Needed: 6,000 a year of the turning ring that carries a robot arm on a gear reducer. Take the face against the gear's rim as zero, forward positive. The rim is 90 mm across and 3 mm thick, with a 77.99 mm pilot 1.2 mm long and a 75 x 1.5 mm O-ring in front of it. Twelve M3 bolts on an 84 mm circle pass through ring and rim into the arm, whose pilot bore is 90 mm. Four M3 x 8 screws, midway between bolts, come in through the rim. Thirty-six crossed rollers, 5 mm in diameter, run on a 70 mm circle at 7.2 mm, round an inner ring of 69.5 mm, and go in through a slot in that ring, which a plug then closes. A 70 x 78 x 5 mm lip seal closes the front, and a fixed gear begins at 18.5 mm. The arm brings 187 N m of tilt, 3.1 kN of thrust and 2.09 kN across, indoors.

The rollers need a hard raceway and the bolts need a flange, and one ring of 100Cr6 gives both. It is forged, turned, drilled and tapped while soft, then hardened and ground. Blackening protects the faces that stay in the open air.

Left in one piece, it has no joint that could shift the preload. The raceway is a right-angled groove, and the 70.5 mm bore clears the inner ring by 0.5 mm beside the raceway.

At the back, the pilot's 78 mm seat is ground true to the raceway. It is 2.35 mm deep: 1.2 for the pilot and 1.15 for the O-ring, which is squeezed by 23%. The seal's seat in front is 78 mm across and 5.3 mm deep, with a lead-in and a small step behind for the lip. At 17.5 mm wide, the ring ends 1 mm short of the fixed gear. The 3.5 mm bolt holes keep 1.25 mm of wall on both sides, less at the lead-ins.

CAD program (FreeCAD, mm):

```python
"""Outer ring. The black flange: outer ring of the crossed roller bearing, with the seal's seat in front, and the rim's face and the seat of its pilot on z = 0."""

import math
import FreeCAD as App
import Part
from FreeCAD import Vector

RIM_T = 3
OUTER_W = 17.5
RACE_Z = 10.2  # plane of the rollers
FLANGE_D = 90  # pilot, h7
FLANGE_PCD = 84
FLANGE_HOLES = 12
BOLT_HOLE = 3.5  # clears the user's M3 bolts
BOLT_MOUTH = 3.8
DRILL_POINT = 140
EDGE = 0.3  # broken edges
LEAD = 0.5  # lead-in of pilots and seats
M3 = 3
M3_CORE = 2.5
M3_DEPTH = 6
M3_DRILLED = 7.5
TAP_MOUTH = 0.2
SCREWS = 4  # they hold the ring to the rim until the arm is bolted on
RIM_SCREW_ANGLE = 0.5 * 360 / FLANGE_HOLES  # their heads stand on the rim, as is usual in this frame; the user's flange has four reliefs, 6 x 3.5 deep
PILOT_D = 78
PILOT_L = 1.2
RIM_RING_ROOM = 1.15
PILOT_SEAT_DEPTH, PILOT_SEAT_CORNER = PILOT_L + RIM_RING_ROOM, 0.5
ROLLER_PCD = 70
ROLLER_D = 5
RACE_HALF = ROLLER_D / math.sqrt(2)  # half the diagonal of the square that the two grooves enclose
RACE_GAP = 0.5  # between the rings' shoulders
RELIEF_W, RELIEF_PAST = 0.6, 0.1  # wheel relief in the bottom of each groove
OUTER_BORE = ROLLER_PCD + RACE_GAP
SEAL_D = 78
SEAL_SEAT_DEPTH = 5.3
SEAL_STEP_D, SEAL_STEP_DEPTH = 75.5, 0.4  # room for the lip behind the seat
SEAL_LEAD = (0.4, 0.8)  # across and along

ORIGIN, AXIS_X, AXIS_Z = Vector(0, 0, 0), Vector(1, 0, 0), Vector(0, 0, 1)


def section(*corners, chamfers=(), fillets=()):
    """Half section of a turned piece through corners (radius, z). chamfers and fillets: (number of the corner, size), at right-angled corners."""
    points = [Vector(r, 0, z) for r, z in corners]
    chamfers, fillets = dict(chamfers), dict(fillets)
    ends = []  # where the outline reaches and leaves each corner, and the middle of its fillet
    for k, p in enumerate(points):
        size = chamfers.get(k, fillets.get(k, 0))
        if not size:
            ends.append((p, p, None))
            continue
        before = (points[k - 1] - p).normalize() * size
        after = (points[(k + 1) % len(points)] - p).normalize() * size
        middle = p + (before + after) * (1 - math.sqrt(0.5)) if k in fillets else None
        ends.append((p + before, p + after, middle))
    edges = []
    for k, (a, b, middle) in enumerate(ends):
        edges.append(Part.LineSegment(ends[k - 1][1], a).toShape())
        if k in fillets:
            edges.append(Part.Arc(a, middle, b).toShape())
        elif k in chamfers:
            edges.append(Part.LineSegment(a, b).toShape())
    return Part.Face(Part.Wire(edges))


def groove(side, z):
    """Corners of a right-angled raceway with its wheel relief, back to front; side is 1 in the outer ring and -1 in the inner."""
    steps = [(RACE_GAP / 2, RACE_HALF - RACE_GAP / 2), (RACE_HALF - RELIEF_W / 2, RELIEF_W / 2), (RACE_HALF + RELIEF_PAST, RELIEF_W / 2)]
    return [(ROLLER_PCD / 2 + side * r, z - h) for r, h in steps] + [(ROLLER_PCD / 2 + side * r, z + h) for r, h in steps[::-1]]


def tapped_hole(thread, core, depth, drilled):
    """A blind tapped hole that runs down from z = 0 and ends in the drill's point."""
    point = core / 2 / math.tan(math.radians(DRILL_POINT / 2))
    return section((0, 0), (0, -drilled - point), (core / 2, -drilled), (core / 2, -depth), (thread / 2, -depth), (thread / 2, -TAP_MOUTH),
                   (thread / 2 + TAP_MOUTH, 0)).revolve(ORIGIN, AXIS_Z, 360)


def polar(shape, radius, count, start=0):
    """Copies of shape, evenly spaced on a circle about the z axis."""
    moved = shape.translated(Vector(radius, 0, 0))
    return [moved.rotated(ORIGIN, AXIS_Z, start + i * 360 / count) for i in range(count)]


bore, outside, seat, step = OUTER_BORE / 2, FLANGE_D / 2, SEAL_D / 2, SEAL_STEP_D / 2
floor = OUTER_W - SEAL_SEAT_DEPTH
tapped = tapped_hole(M3, M3_CORE, M3_DEPTH, M3_DRILLED)
ring = section((bore, PILOT_SEAT_DEPTH), (PILOT_D / 2, PILOT_SEAT_DEPTH), (PILOT_D / 2, 0), (outside, 0), (outside, OUTER_W),
               (seat + SEAL_LEAD[0], OUTER_W), (seat, OUTER_W - SEAL_LEAD[1]), (seat, floor), (step, floor),
               (step, floor - SEAL_STEP_DEPTH), (bore, floor - SEAL_STEP_DEPTH), *groove(1, RACE_Z - RIM_T)[::-1],
               chamfers=[(0, EDGE), (2, EDGE), (3, EDGE), (4, LEAD), (10, EDGE)],
               fillets=[(1, PILOT_SEAT_CORNER)]).revolve(ORIGIN, AXIS_Z, 360)
bolt_hole = section((0, 0), (BOLT_HOLE / 2, 0), (BOLT_HOLE / 2, OUTER_W - (BOLT_MOUTH - BOLT_HOLE) / 2),
                    (BOLT_MOUTH / 2, OUTER_W), (0, OUTER_W)).revolve(ORIGIN, AXIS_Z, 360)
holes = polar(bolt_hole, FLANGE_PCD / 2, FLANGE_HOLES)
holes += polar(tapped.rotated(ORIGIN, AXIS_X, 180), FLANGE_PCD / 2, SCREWS, RIM_SCREW_ANGLE)

result = ring.cut(holes)
Part.show(result)
```
